This shell is the backbone of a folding quadcopter. Millimetres: x forward from mid-rotors, y left, z up.

- Arm rings, 12 outside, 5.2 bore, 6 high, notched 0.7 at both ends of travel. Front: (34.5, ±23.5), top z 38.4, folding 106° back from 17.5° ahead of square. Rear: (−32, ±24.5), top z 18.6, folding 105.5° forward from 20° behind square. Beams 11 wide, set 5 ahead of the front hinges and 5 behind the rear ones. Open, the front beams stop on this shell's chin, the rear arms' heels on its flanks at (−40, ±23.9).
- Landing: 8 N up, 89.5 from a hinge.
- Battery 32 × 16, 70 deep from x −44.5, sill z 19.2, lower edges bevelled 1.6.
- Battery tunnel: screws (31, ±8.5), seat z 35.5.
- Contacts 0.91 × 3.2 at (28.5, ±3).
- Belly cover: screws (39, ±12), (6, ±13), seat z 14.5. Leads with plugs 5 and 4 wide come up from it through the deck, round (39, 0).
- Camera cheeks, hollow, at x 52: open behind over y ±17.6 to ±25.6, z 9.5 to 30.9; screws y ±23.2, z 27.
- Upper shell: seam z 18.7 behind x −16, 27.2 to 25.6 from −11 to 21.5, 38.5 ahead of 24.5; screws (57, ±28.7), and one up through each hinge into a spigot, 2.95 across, that enters the post 0.9. It holds the rings down.
- 200,000 a year.

Nearly everything locates on this piece, so I mould it in one shot of ABS with 1.2 mm walls. That avoids stacking tolerances between hinges, battery and camera.

Each hinge is a 5.0 mm hollow post on a wider shoulder. The landing makes 8 × 89.5 = 716 N mm, too much for the post alone, so two ribs beside it carry the ring's inner edge.

The notches call for a detent. I mould tongues into the shell: upright in front, 16 × 9 × 1.6 mm, and lying along the hull at the rear, 15 × 5.5 × 2 mm. Windows in the floor let mould steel reach under them.

Ribs under the battery's bevels centre it, and stop a pack that comes upside down. Each contact stands in its own pocket, which takes the plugging force. Spigots and screw holes for the cheeks face forward, across the mould's pull, and cost one slide.

The model, in FreeCAD:

```python
"""Lower shell."""

import math

import FreeCAD as App
import Part
from FreeCAD import Vector

WALL, DRAFT, SEAM = 1.2, 1.0, 0.1
PILOT_D = 1.1
CLEAR_D = 1.7
BOSS_D = 3.4
WELL_D = 3.0
FRONT = dict(hinge=(34.5, -23.5, 38.4), heading=-90 + 17.5, fold=106, lands=42)
REAR = dict(hinge=(-32, 24.5, 18.6), heading=90 + 20, fold=105.5, lands=35)
ARM_W = 11
ARM_OFFSET = 5
ROOT_H = 6
KNEE = 10
RING_R = 6
HUB_D = 7.4
POST_D = 5
END_PLAY = 0.1
SPIGOT_D = 3.2
SPIGOT_L = 1
NOSE_OUT = 1.3
NOSE_H = 2.5
NOSE_LEAD = 0.6
TONGUE_GAP = 0.15
TONGUE_DRAFT = 0.55
FRONT_TONGUE_L, FRONT_TONGUE_W, FRONT_TONGUE_T = 16, 9, 1.6  # upright
REAR_TONGUE_L, REAR_TONGUE_W, REAR_TONGUE_T = 15, 5.5, 2  # lying along the hull
TAIL_X = -44.5
NOSE_X = 60
REAR_RIM, FRONT_RIM = REAR["hinge"][2] + END_PLAY, FRONT["hinge"][2] + END_PLAY
PARTING = [(-70, REAR_RIM), (-16, REAR_RIM), (-15.3, 29.5), (-12.5, 30), (-11, 27.2), (21.5, 25.6), (22.3, 33), (24.5, FRONT_RIM), (90, FRONT_RIM)]
CHIN_Z, CHIN_SCREW = 35.5, (57, 28.7)
DECK_Z, KEEL_Z, BELLY_X, HULL_DRAFT, HORN_X = 18, 7.5, 0.8, 1.5, 52
HAUNCH_Y = 23.9
SCOOP_X, SCOOP_Y = -35.5, 10  # room for a finger under the pack's tail
HULL_PLAN = [(SCOOP_X, SCOOP_Y - 1, 3), (TAIL_X + 0.1, SCOOP_Y, 1.8), (TAIL_X + 0.1, 19.5, 2), (-41, HAUNCH_Y, 3), (-17.5, HAUNCH_Y, 2),
             (-14.5, 21.2, 2), (43, 21.2, 2), (46.8, 25, 2), (HORN_X, 25, 0), (HORN_X, 16.7, 0), (44.3, 16.3, 0)]
BELLY_SCREWS = ((39, 12), (39, -12), (6, 13), (6, -13))
PACK_L, PACK_W, PACK_H, PACK_PLAY = 70, 32, 16, 0.3
PACK_AT = (TAIL_X, 0, DECK_Z + WALL)
PACK_BEVEL = 1.6
CONTACT_T, CONTACT_Y, CONTACT_X, CONTACT_Z, CONTACT_W = 0.91, 3, 28.5, 26.4, 3.2
TUNNEL_X, TUNNEL_Z = (-39, 24), PACK_AT[2] + PACK_H + PACK_PLAY
MAIN_FRONT_HOLES = ((31, 8.5), (31, -8.5))
CHEEK_SCREW = (23.2, 27)
CHEEK_TUBE = (20.7, 21.3)
SIDES = (1, -1)
FLAT = App.Placement()
ALONG_Y = App.Placement(Vector(0, 0, 0), App.Rotation(Vector(1, 0, 0), 90))  # outlines in (x, z), stacked along -y
UP, DOWN = Vector(0, 0, 1), Vector(0, 0, -1)


def tan(degrees):
    return math.tan(math.radians(degrees))


def polar(r, degrees):
    return r * math.cos(math.radians(degrees)), r * math.sin(math.radians(degrees))


def rect(x0, x1, y0, y1, r=0):
    return [(x0, y0, r), (x1, y0, r), (x1, y1, r), (x0, y1, r)]


def centred(x, y, length, width, r=0):
    return rect(x - length / 2, x + length / 2, y - width / 2, y + width / 2, r)


def both_sides(half):
    """A plan from its half on +y."""
    return [*half, *((p[0], -p[1], *p[2:]) for p in reversed(half))]


def inset(corners, by):
    """The outline moved inward; a corner is (x, y) or (x, y, radius)."""
    spots = [Vector(c[0], c[1], 0) for c in corners]
    turn = math.copysign(1, sum(a.cross(b).z for a, b in zip(spots, spots[1:] + spots[:1])))
    moved = []
    for k, c in enumerate(corners):
        a, b = (spots[k] - spots[k - 1]).normalize(), (spots[(k + 1) % len(spots)] - spots[k]).normalize()
        p = spots[k] + Vector(-a.y - b.y, a.x + b.x, 0) * (turn * by / (1 + a.dot(b)))
        r = c[2] if len(c) > 2 else 0
        moved.append((p.x, p.y, r and max(r - by * math.copysign(1, turn * a.cross(b).z), 0.2)))
    return moved


def outline(corners, z=0, at=FLAT):
    """A closed wire of straights and round corners."""
    spots, runs = [Vector(c[0], c[1], z) for c in corners], []
    for k, c in enumerate(corners):
        p, r = spots[k], c[2] if len(c) > 2 else 0
        run = [p]
        if r:
            a, b = (spots[k - 1] - p).normalize(), (spots[(k + 1) % len(spots)] - p).normalize()
            half = a.getAngle(b) / 2
            run = [p + a * (r / math.tan(half)), p + (a + b).normalize() * (r / math.sin(half) - r), p + b * (r / math.tan(half))]
        runs.append([at.multVec(q) for q in run])
    edges = []
    for run, following in zip(runs, runs[1:] + runs[:1]):
        if len(run) == 3:
            edges.append(Part.Arc(*run).toShape())
        edges.append(Part.LineSegment(run[-1], following[0]).toShape())
    return Part.Wire(edges)


def stack(levels, at=FLAT):
    """A solid through (height, corners) levels."""
    return Part.makeLoft([outline(corners, z, at) for z, corners in levels], True, True)


def prism(corners, z0, z1, draft=0, at=FLAT):
    """The outline at z0, narrowing toward z1 by the draft."""
    if not draft:
        return Part.Face(outline(corners, z0, at)).extrude(at.Rotation.multVec(Vector(0, 0, z1 - z0)))
    return stack([(z0, corners), (z1, inset(corners, abs(z1 - z0) * tan(draft)))], at)


def peg(start, way, d, length, draft=0):
    """A round boss or hole of diameter d at its start, narrowing by the draft."""
    if draft:
        return Part.makeCone(d / 2, d / 2 - length * tan(draft), length, Vector(*start), way)
    return Part.makeCylinder(d / 2, length, Vector(*start), way)


def pilot(start, way, depth):
    """The cored hole for a tapping screw."""
    return peg(start, way, PILOT_D + 0.05, depth, 0.6)


def turned(profile, x, y):
    """A solid of revolution from (radius, height) corners."""
    return Part.Face(outline(profile, 0, ALONG_Y)).revolve(Vector(0, 0, 0), UP, 360).translated(Vector(x, y, 0))


def twin(*shapes):
    """Each shape and its image on the other side of the airframe."""
    images = Part.Compound(list(shapes)).mirror(Vector(0, 0, 0), Vector(0, 1, 0))
    return [*shapes, *images.Solids]


def one(shape):
    """The largest solid of a boolean's result."""
    return max(shape.Solids, key=lambda s: s.Volume)


def under_parting(lift=0):
    return prism([*((x, z + lift) for x, z in PARTING), (PARTING[-1][0], -30), (PARTING[0][0], -30)], -70, 70, at=ALONG_Y)


def below_seam():
    """The lower shell's share: all under the parting, and the seat of pack and tunnel."""
    bay = PACK_W / 2 + PACK_PLAY
    seats = [prism(rect(x, -10, -y, y), KEEL_Z, PACK_AT[2]) for x, y in ((-60, bay), (-30, bay + 1.6))]
    return one(under_parting(-SEAM).fuse(seats))


def ahead_of(x):
    return prism(rect(x, 120, -70, 70), -30, 100)


def tub(wall=0):
    """Lower shell and belly cover as one form."""
    plan = lambda z: inset(both_sides(HULL_PLAN), wall + (DECK_Z - z) * tan(HULL_DRAFT))
    # Toward the keel the flanks draw in, and the finger scoop flares
    tucks = [2.4 - wall * 0.6 if abs(y) > 18 else -0.8 if abs(y) <= SCOOP_Y else 0 for _, y, _ in both_sides(HULL_PLAN)]
    keel = [(x, y - tuck * math.copysign(1, y), r) for (x, y, r), tuck in zip(plan(KEEL_Z + wall), tucks)]
    knuckle = KEEL_Z + 3 + wall * 0.4
    return stack([(KEEL_Z + wall, keel), (knuckle, plan(knuckle)), (42 + wall, plan(42 + wall))])


def belly_zone(grow=0):
    return prism([(BELLY_X - grow - 0.6, -5), (80, -5), (80, DECK_Z + grow), (BELLY_X - grow, DECK_Z + grow)], -40, 40, at=ALONG_Y)


def lug_top(arm):
    return arm["hinge"][2] - ROOT_H


def hull_form(wall=0):
    rear = [(-41.5, 15), (-40, 22.8, 1), (-36.2, 28.3, 2), (-29, 30, 2), (-24.4, 25, 1), (-24, 15)]
    front = [(29, 17), (28.4, 24.5, 1), (31, 29, 2), (38, 29, 2), (40.6, 24.5, 1), (40, 17)]
    chin = lambda y: inset(both_sides([(41, y - 15), (44, y - 2.3, 2), (NOSE_X + 4, y + 0.6)]), wall)
    lugs = [prism(inset(rear, wall), lug_top(REAR) + wall, KEEL_Z + 0.6 + wall, 8),
            prism(inset(front, wall), lug_top(FRONT) + wall, lug_top(FRONT) - 3 + wall, 8)]
    nose = stack([(CHIN_Z + wall, chin(30.8 + wall * 0.4)), (FRONT_RIM + 0.3, chin(34)), (41 + wall, chin(34.2))])
    return one(one(tub(wall).cut(belly_zone(wall))).fuse([*twin(*lugs), nose]))


def arm_place(arm):
    return App.Placement(Vector(*arm["hinge"]), App.Rotation(UP, arm["heading"]))


def neck(length):
    """Plan of the beam and its cranked root, whose straight sides end inside the ring."""
    near, far = ARM_OFFSET - ARM_W / 2, ARM_OFFSET + ARM_W / 2
    return [(*polar(RING_R - 0.1, -62), 0), (KNEE, near, 5), (length, near, 0), (length, far, 0), (KNEE - 1, far, 5), (*polar(RING_R - 0.1, 113), 0)]


def hinge_spots(arm):
    return [(arm["hinge"][0], side * abs(arm["hinge"][1])) for side in SIDES]


def hinges():
    """Place in plan, and top of the ring, of each of the four hinges."""
    return [(p, arm["hinge"][2]) for arm in (FRONT, REAR) for p in hinge_spots(arm)]


def arm_slot(arm):
    """What the arm's root sweeps. The open front arm stops on the chin's edge; a folded arm lies against the fuselage."""
    near_ring, near_knee, near, far, far_knee, far_ring = inset(neck(24), -0.03)
    far_ring = (far_ring[0] - 0.2, far_ring[1] + 0.4, 0)  # relieved, so that the stop bears where its lever is longest

    def swing(c, a):
        p = App.Rotation(UP, -a).multVec(Vector(c[0], c[1], 0))
        return p.x, p.y, c[2]

    plan = [far_ring, far_knee, far, swing(far, arm["fold"] / 2), *(swing(c, arm["fold"] + 1.5) for c in (near, near_knee, near_ring))]
    slot = prism(plan, -ROOT_H, 3, -0.6).fuse(peg((0, 0, -ROOT_H), UP, 2 * (RING_R + TONGUE_GAP), ROOT_H + 3, -0.6))
    return one(slot).transformed(arm_place(arm).toMatrix())


def tongue_face(arm):
    """The y of the left detent tongue's face toward the ring."""
    return abs(arm["hinge"][1]) - RING_R - TONGUE_GAP


def tongue_top(arm):
    return arm["hinge"][2] - 0.2


def front_tongue():
    """It stands on the deck, and the top of its nose is bevelled to lead the ring in. Two ribs tie its root to the hull."""
    x, face, top, floor = FRONT["hinge"][0], tongue_face(FRONT), tongue_top(FRONT), DECK_Z + WALL - 0.3
    root = top - FRONT_TONGUE_L
    plan = centred(x, face - FRONT_TONGUE_T / 2, FRONT_TONGUE_W, FRONT_TONGUE_T)
    blade = stack([(z, inset(plan, (z - root) * tan(TONGUE_DRAFT))) for z in (floor, top)])
    ribs = [prism(rect(x + side * 3.7 - 0.55, x + side * 3.7 + 0.55, face - 0.5, 20.7), root, floor, -0.6) for side in SIDES]
    nose = lambda out: [(x - out - 0.3, face - 0.3), (x + out + 0.3, face - 0.3), (x, face + out, 0.3)]
    levels = ((top - NOSE_H, NOSE_OUT), (top - NOSE_LEAD, NOSE_OUT), (top, NOSE_OUT - NOSE_LEAD))
    return one(blade.fuse([stack([(z, nose(out)) for z, out in levels]), *ribs]))


def rear_tongue_plan(length, out=NOSE_OUT):
    """From its nose forward."""
    x, face = REAR["hinge"][0], tongue_face(REAR)
    return [(x + length, face), (x + out, face), (x, face + out, 0.3), (x - out, face), (x - 2, face), (x - 2, face - REAR_TONGUE_T),
            (x + length, face - REAR_TONGUE_T)]


def rear_tongue():
    """A wall on the floor, whose rear part a window sets free. The top of its nose is bevelled to lead the ring in."""
    top = tongue_top(REAR)
    levels = ((KEEL_Z + WALL - 0.3, NOSE_OUT), (top - NOSE_LEAD, NOSE_OUT), (top, NOSE_OUT - NOSE_LEAD))
    return stack([(z, inset(rear_tongue_plan(REAR_TONGUE_L + 7, out), (z - top + REAR_TONGUE_W) * tan(TONGUE_DRAFT))) for z, out in levels])


def tongue_windows():
    """The steel that forms the underside of the front tongues' noses and of the rear tongues comes up through the floor."""
    x, face, top = FRONT["hinge"][0], tongue_face(FRONT), tongue_top(FRONT)
    lean = lambda z: (z - top + FRONT_TONGUE_L) * tan(TONGUE_DRAFT)
    levels = ((DECK_Z - 1, NOSE_OUT + 0.7, NOSE_OUT + 0.6), (top - NOSE_H, NOSE_OUT + 0.3, NOSE_OUT + 0.1))
    front = stack([(z, rect(x - half, x + half, face - lean(z), face + out)) for z, half, out in levels])
    rear = prism(inset(rear_tongue_plan(REAR_TONGUE_L), -0.1), tongue_top(REAR) - REAR_TONGUE_W, KEEL_Z - 1, -DRAFT)
    return twin(front, rear)


def inner_lands(arm, floor):
    """Two ribs under the left ring, on which its inner side bears when leg or rotor lifts the arm."""
    rib = prism(rect(HUB_D / 2 - 0.1, RING_R - 0.1, -0.55, 0.55), lug_top(arm), floor - 0.3, -0.6)
    spot = Vector(*hinge_spots(arm)[0], 0)
    return [rib.rotated(Vector(0, 0, 0), UP, -90 + side * arm["lands"]).translated(spot) for side in SIDES]


def hinge_seat(z):
    """The screw's head bears under the post's root, so that the post is solid round it and clamped over its length."""
    return z - ROOT_H - 1


def hinge_wells():
    return [peg((*p, hinge_seat(z)), DOWN, WELL_D - 0.1, 6, -0.6) for p, z in hinges()]


def key_rib(x0, x1, floor):
    """It lies under the pack's bevel and inside the tunnel's wall: it centres both, and stops a pack that comes upside down."""
    seat, outer = PACK_AT[2], PACK_W / 2 + PACK_PLAY + 0.05
    top, flank = seat + PACK_BEVEL - 0.2, outer - 1.25
    level = lambda z, y: (z, inset(rect(x0, x1, y, outer), (z - top) * tan(0.6)))
    return stack([level(floor - 0.3, flank), level(top - 0.7, flank), level(top, flank + 0.7)])


def contact_slots(z0, z1, draft):
    return [prism(centred(CONTACT_X, side * CONTACT_Y, CONTACT_W + 0.1, CONTACT_T + 0.1), z0, z1, draft) for side in SIDES]


def horn_holes():
    back = Vector(-1, 0, 0)
    return twin(pilot((HORN_X + 0.5, *CHEEK_SCREW), back, 5), peg((HORN_X + 4, *CHEEK_TUBE), back, 3.7, 10, 0.6))


deck = DECK_Z + WALL
room = hull_form(WALL)
# Battery rails and stop, bearers and screw bosses of the tunnel, pillars under the front hinges, bosses of the cheeks
room = room.cut(twin(prism(rect(SCOOP_X, BELLY_X + 1, 3.4, 4.6), deck, KEEL_Z, -0.6), prism(rect(-15.2, -14, 4, 26), deck, KEEL_Z, -0.6)))
room = room.cut(twin(prism(rect(TAIL_X + PACK_L + 0.1, MAIN_FRONT_HOLES[0][0], 7.9, 9.1), deck + 5, DECK_Z, -0.6)))
room = room.cut([peg((*p, TUNNEL_Z), DOWN, BOSS_D, TUNNEL_Z - DECK_Z, -0.6) for p in MAIN_FRONT_HOLES])
room = room.cut([peg((*p, lug_top(FRONT) - 1.9), DOWN, HUB_D + 0.3, lug_top(FRONT) - 1.9 - DECK_Z, -0.6) for p in hinge_spots(FRONT)])
room = room.cut(twin(prism(rect(HORN_X - 7, HORN_X + 1, CHEEK_SCREW[0] - 1.4, 27), CHEEK_SCREW[1] + 1.8, DECK_Z, -0.6)))

part = hull_form().cut(room).common(below_seam())
part = part.cut([ahead_of(NOSE_X - SEAM), *twin(arm_slot(FRONT), arm_slot(REAR))])
# Hinge posts on their shoulders, the lands beside them, and the detent tongues
for arm, foot in ((FRONT, lug_top(FRONT) - 2.5), (REAR, KEEL_Z + 0.9)):
    z, r, socket = arm["hinge"][2], POST_D / 2, SPIGOT_D / 2
    top = z + END_PLAY
    post = [(0, foot), (HUB_D / 2 + 0.1, foot), (HUB_D / 2, z - ROOT_H), (r + 0.06, z - ROOT_H), (r, top - 0.3), (r - 0.2, top),
            (socket + 0.15, top), (socket, top - 0.2), (socket - 0.03, top - SPIGOT_L), (0, top - SPIGOT_L)]
    part = part.fuse([turned(post, *p) for p in hinge_spots(arm)])
part = part.fuse(twin(*inner_lands(FRONT, deck), *inner_lands(REAR, KEEL_Z + WALL)))
part = part.fuse(twin(front_tongue(), rear_tongue()))
# Keys of the battery bay, and a pocket for the foot of each contact blade
part = part.fuse(twin(key_rib(TAIL_X + 0.6, TUNNEL_X[0] + 2, KEEL_Z + WALL), key_rib(8, TUNNEL_X[1] - 1, deck)))
part = part.fuse(twin(prism(centred(CONTACT_X, CONTACT_Y, CONTACT_W + 2.2, CONTACT_T + 2.2, 0.6), CONTACT_Z - CONTACT_W / 2 - 0.6, deck - 0.3, -0.6)))
part = part.cut(contact_slots(deck, CONTACT_Z, -0.55))
# Bosses of the chin and the belly cover, and the cheeks' spigots
part = part.fuse(twin(peg((*CHIN_SCREW, FRONT_RIM), DOWN, BOSS_D + 0.6, 2.3, -DRAFT),
                      peg((HORN_X - 0.3, *CHEEK_TUBE), Vector(1, 0, 0), 5.8, 2.8, DRAFT)))
part = part.fuse([peg((*p, DECK_Z - 3.5), UP, BOSS_D, 4, -DRAFT) for p in BELLY_SCREWS])
part = part.cut([*hinge_wells(), *horn_holes(), *tongue_windows()])
part = part.cut([peg((*p, hinge_seat(z)), UP, CLEAR_D, ROOT_H + 1, -0.5) for p, z in hinges()])
part = part.cut(twin(peg((*CHIN_SCREW, CHIN_Z - 1), UP, CLEAR_D, 5)))
part = part.cut([*(pilot((*p, TUNNEL_Z), DOWN, 5.2) for p in MAIN_FRONT_HOLES), *(pilot((*p, DECK_Z - 3.5), UP, 3.6) for p in BELLY_SCREWS)])
part = part.cut(prism(rect(35, 42, -7, 7, 1.5), DECK_Z - 1, deck + 1))  # way for the plugs of video module and servo

result = part.removeSplitter()
Part.show(result)
```
